Seven bars on a control panel show the fan level, and each must light alone. Their LEDs sit on a circuit board far behind the face, and this piece carries the light forward.

Take z from the housing's face, positive to the front. The LEDs are in one row at 8.2 mm pitch, on a board at z -26. A rubber mat with 2.9 mm holes covers the board up to z -25. Above each LED the housing has a slot 3.4 × 1.4 mm, from z -2.2 to 0.

In front lies an opaque surround, its face at z 7.5, with a slot 6.2 mm wide for each bar. Its back has a rebate along the row, 57.4 mm long and 1.47 mm deep, which is free for holding the piece against the housing. Slots and rebate are open at the surround's edge, where a chrome trim closes them and leaves 1.6 mm for the piece's thickness.

There is no load beyond the clamping. The temperature runs from -40 to +85 °C. 300,000 a year.

Seven separate rods would be fiddly to place, so one clear PC moulding carries all seven fingers on a link of 56 × 1.5 mm. The link is 0.03 mm higher than the rebate is deep, and that crush clamps the piece without glue. The link is the only bridge between the fingers, well away from the LEDs and the visible ends.

Each finger starts 2 mm over the board, 2.4 mm wide, and grows to 3 mm at the housing's slot. In front of the link it flares to 6 mm over 5 mm of length, to fill its bar. It ends 0.1 mm below the surround's face.

Everything has one thickness, 1.2 mm, so the piece is moulded lying flat in a polished tool, and the long fingers need no deep cores. The gate is on the end of the link, where the rebate leaves 0.7 mm for its vestige.

CAD program (CadQuery, mm):

```python
"""Fan light guide. A clear finger for each bar of the fan level, on a thin link.

Drawn lying flat: Y here is the brief's z, from the housing's face to the front, and Z is the thickness.
"""

import cadquery as cq

DECK = 2.2
SURROUND_H = 7.5
FAN_BARS = 7
FAN_PITCH = 8.2
BAR = (6, 1.2)
FINGER_W = 3
LINK = (56, 1.5)
ROD_END = -24

half = [(FINGER_W / 2 - 0.3, ROD_END), (FINGER_W / 2, -DECK), (FINGER_W / 2, LINK[1]), (BAR[0] / 2, SURROUND_H - 1), (BAR[0] / 2, SURROUND_H - 0.1)]
finger = (
    cq.Workplane("XY")
    .polyline(half + [(-x, y) for x, y in half[::-1]])
    .close()
    .extrude(BAR[1] / 2, both=True)
)
fingers = (
    cq.Workplane("XY")
    .rarray(FAN_PITCH, 1, FAN_BARS, 1)
    .eachpoint(lambda loc: finger.val().moved(loc))
)

result = (
    cq.Workplane("XY")
    .box(LINK[0], LINK[1], BAR[1], centered=(True, False, True))
    .union(fingers)
)
```
